In a robot's head a rotating sleeve runs in two ball bearings, set into the floor from above. Something must keep their outer rings from working upward. Datum: the sleeve's axis and the floor's top face.

- Bearings: 52 mm outside; the upper face of the pair is level with the floor. The outer ring is about 3 mm wide, the rest turns or is seal.
- A collar on the sleeve, 44 mm across, turns in the opening and rises 4 mm.
- A belt wheel with a 54 mm flange turns from 4.5 mm upward.
- The floor offers M3 threads on a 45 mm square about the axis.
- The floor's top ends 30 mm behind the axis, and a cover stands 31.8 mm in front.
- Upward drag: allow 20 N.
- Yearly need: 400.

Twenty newtons is little, so height and overlap settle the shape. A flat ring plate of 2 mm DC01 lies on the floor and over the edge of the upper bearing. With the low screw heads it stands 3.7 mm high, under the belt wheel's 4.5 mm.

The bore is 49 mm. It covers 1.5 mm of the outer ring all round and stays off the seal and the inner ring. The turning collar keeps 2.5 mm of air.

Outside, the plate is 58 mm square, which ends 1 mm short of the step behind and clears the cover in front. A square gives metal round the four screws at its corners, where their heads also lie outside the wheel's flange. The corners have a 5 mm radius.

Laser cutting gives outline, bore and holes in one go. There is nothing to bend or machine, and zinc plating finishes it.

The model, in CadQuery:

```python
"""R cap."""

import cadquery as cq

CLEAR = {3: 3.4, 4: 4.5, 5: 5.5, 6: 6.6, 8: 9}
PLATE = 2

R_CAP_HOLES = 45

cap = (
    cq.Workplane("XY")
    .rect(2 * 29, 2 * 29)
    .extrude(PLATE)
    .edges("|Z")
    .fillet(5)
    .faces(">Z")
    .workplane(origin=(0, 0, PLATE))
    .hole(49)
    .faces(">Z")
    .workplane(origin=(0, 0, PLATE))
    .rarray(R_CAP_HOLES, R_CAP_HOLES, 2, 2)
    .hole(CLEAR[3])
)

result = cap
```
